A linear slide is sold without a motor, and this part lets the customer fit either of two. It also closes the slide's end. Positions are (y, z) in mm from the centreline and the machine bed; the drive axis is at (0, 50).

- NEMA 34: 73 pilot, M6 screws on a 69.6 square, flange 86 square.
- NEMA 23: 38.1 pilot, M4 screws on a 47.14 square, flange 57 square.
- Torque 2.25 N m. Screw thrust doesn't reach this part.
- A coupling 30 across turns on the axis, from 17 behind the NEMA 34's mounting face.
- The frame behind is 148 wide up to z = 60, with M5 threads at (±49.5, 74), M4 at (±35, 6.5), and fixed 4 mm dowels at (±62, 18) standing out 7.5.
- A cover, 133 wide and with its crown at z = 104.5, hangs from M4 screws at (±37.5, 97.5).
- Dry workshop; 1,000 a year.

Both motors need concentric pilots square to one face, so this is a milled and bored 6061-T6 plate, anodised. It is 15 mm thick, which stops 2 mm short of the coupling.

The pilots nest. A 73 mm recess, 4.5 mm deep, centres the NEMA 34. A 38.1 mm bore through its floor centres the NEMA 23. The smaller motor's square flange is wider across its corners than the recess, so I cut a 61 mm square with rounded corners into it. Both pilots have 0.05 mm of play.

The larger flange reaches down to z = 7 and overlaps the lower M4 heads, so all frame screws are counterbored below the face. One dowel enters a round hole and the other a 4.8 mm slot, which takes up any error in their spacing. The outline follows frame and cover, and its foot stays 0.5 mm off the bed.

The part in build123d (millimetres):

```python
"""Motor plate."""

from build123d import *

AXIS_Z = 50
EDGE = 0.7  # chamfer of the outline, and lead-in of the bores
CLEAR = {4: 4.5, 5: 5.5, 6: 6.6, 8: 9}
COUNTERBORE = {4: (8, 4.3), 5: (10, 5.3), 8: (14, 8.3)}  # diameter, depth for ISO 4762 heads
DOWEL_D = 4
DOWEL_HOLE = 8.5
DOWEL_DRILLED = 9.2
SLIP = 0.03
REAM_STOCK = 0.2
BASE_W = 148
PORT_Y = 49.5
PORT_Z = 74
FOOT_SCREW_Y = 35
FOOT_SCREW_Z = 6.5
END_DOWEL_Y, END_DOWEL_Z, DOWEL_SLOT_L = 62, 18, 4.8  # one meets a slot in the plate, which takes up their spacing
PLATE_T, PLATE_LIFT = 15, 0.5
PLATE_STEP_Z, PLATE_NECK_Z, PLATE_EAVE_Z, PLATE_TOP = 58.5, 63, 98.5, 104.5
INSIDE_R = 6  # hollow corners of milled outlines
NEMA34_PILOT, NEMA34_SQUARE, RECESS_DEPTH = 73, 69.6, 4.5  # the recess centres a NEMA 34 motor; M6
NEMA23_PILOT, NEMA23_SQUARE = 38.1, 47.14  # the bore centres a NEMA 23 motor; M4
NEMA23_ROOM, NEMA23_R = 61, 5  # its flange sits in the corners of the recess
PILOT_PLAY = 0.05
COVER_W = 133
COVER_H = 30
CROWN_HALF = 40
CELL_PITCH = 12.5
COVER_PORT_Y = 3 * CELL_PITCH
COVER_PORT_Z = 23
COVER_FITTED_Z = PLATE_TOP - COVER_H  # its skirts' height when it is screwed between the plates
PLATE_OUTLINE = [(BASE_W / 2, PLATE_LIFT, 3), (BASE_W / 2, PLATE_STEP_Z, 3), (COVER_W / 2, PLATE_NECK_Z, INSIDE_R), (COVER_W / 2, PLATE_EAVE_Z, 2), (CROWN_HALF, PLATE_TOP, 4.5)]
SIDES = (-1, 1)
DOWN = (Align.CENTER, Align.CENTER, Align.MAX)


def pair(y, z):
    return [(side * y, z) for side in SIDES]


def square(width, z=AXIS_Z):
    return [spot for rise in SIDES for spot in pair(width / 2, z + rise * width / 2)]


PORTS, FOOT_SCREWS, END_DOWELS = pair(PORT_Y, PORT_Z), pair(FOOT_SCREW_Y, FOOT_SCREW_Z), pair(END_DOWEL_Y, END_DOWEL_Z)
COVER_SCREWS = pair(COVER_PORT_Y, COVER_FITTED_Z + COVER_PORT_Z)


def facing(point, way):
    """The place at a point whose z axis points the given way."""
    return Location(Plane(origin=point, z_dir=way))


def end_face(x, way, spots):
    return Locations(*[facing((x, y, z), (way, 0, 0)) for y, z in spots])


def drilled(d, depth):
    Cylinder(d / 2, depth, align=DOWN, mode=Mode.SUBTRACT)


def reamed(fit):
    drilled(DOWEL_D + fit, DOWEL_HOLE)
    drilled(DOWEL_D - REAM_STOCK, DOWEL_DRILLED)


def counterbored(d):
    CounterBoreHole(CLEAR[d] / 2, COUNTERBORE[d][0] / 2, COUNTERBORE[d][1])


def bored(d, depth):
    """A seat with its lead-in."""
    drilled(d, depth)
    Cone(d / 2 - EDGE, d / 2 + EDGE, 2 * EDGE, align=DOWN, mode=Mode.SUBTRACT)


def mirrored(half):
    return [*half, *((-y, *rest) for y, *rest in reversed(half))]


def symmetric(half):
    """A section from its right half, listed from the bottom up; a third number rounds that corner."""
    corners = mirrored(half)
    with BuildSketch() as section:
        Polygon(*[(y, z) for y, z, *_ in corners], align=None)
        for y, z, *radius in corners:
            if radius:
                fillet(section.vertices().sort_by_distance((y, z, 0))[0], radius[0])
    return section.sketch


def plate_blank():
    """The plate without its motor seats. The outer face is at x = 0, the frame meets x = PLATE_T."""
    with BuildPart() as plate:
        extrude(Plane.YZ * symmetric(PLATE_OUTLINE), amount=PLATE_T, dir=(1, 0, 0))
        chamfer([edge for face in plate.faces().filter_by(Axis.X) for edge in face.edges()], EDGE)
        with end_face(0, -1, PORTS):
            counterbored(5)
        with end_face(0, -1, FOOT_SCREWS + COVER_SCREWS):
            counterbored(4)
        with end_face(PLATE_T, 1, END_DOWELS):
            reamed(SLIP)
        with BuildSketch(Plane.YZ.offset(PLATE_T)):
            with Locations(END_DOWELS[1]):
                SlotOverall(DOWEL_SLOT_L, DOWEL_D + SLIP)
        extrude(amount=-DOWEL_HOLE, mode=Mode.SUBTRACT)
    return plate.part


with BuildPart() as plate:
    add(plate_blank())
    with BuildSketch(Plane.YZ):
        with Locations((0, AXIS_Z)):
            Circle((NEMA34_PILOT + PILOT_PLAY) / 2)
            RectangleRounded(NEMA23_ROOM, NEMA23_ROOM, NEMA23_R)
    extrude(amount=RECESS_DEPTH, mode=Mode.SUBTRACT)
    with end_face(0, -1, [(0, AXIS_Z)]):
        bored(NEMA34_PILOT + PILOT_PLAY, RECESS_DEPTH)
    with end_face(RECESS_DEPTH, -1, [(0, AXIS_Z)]):
        bored(NEMA23_PILOT + PILOT_PLAY, PLATE_T)
    with end_face(0, -1, square(NEMA34_SQUARE)):
        drilled(6, PLATE_T)
    with end_face(0, -1, square(NEMA23_SQUARE)):
        drilled(4, PLATE_T)

result = plate.part
```
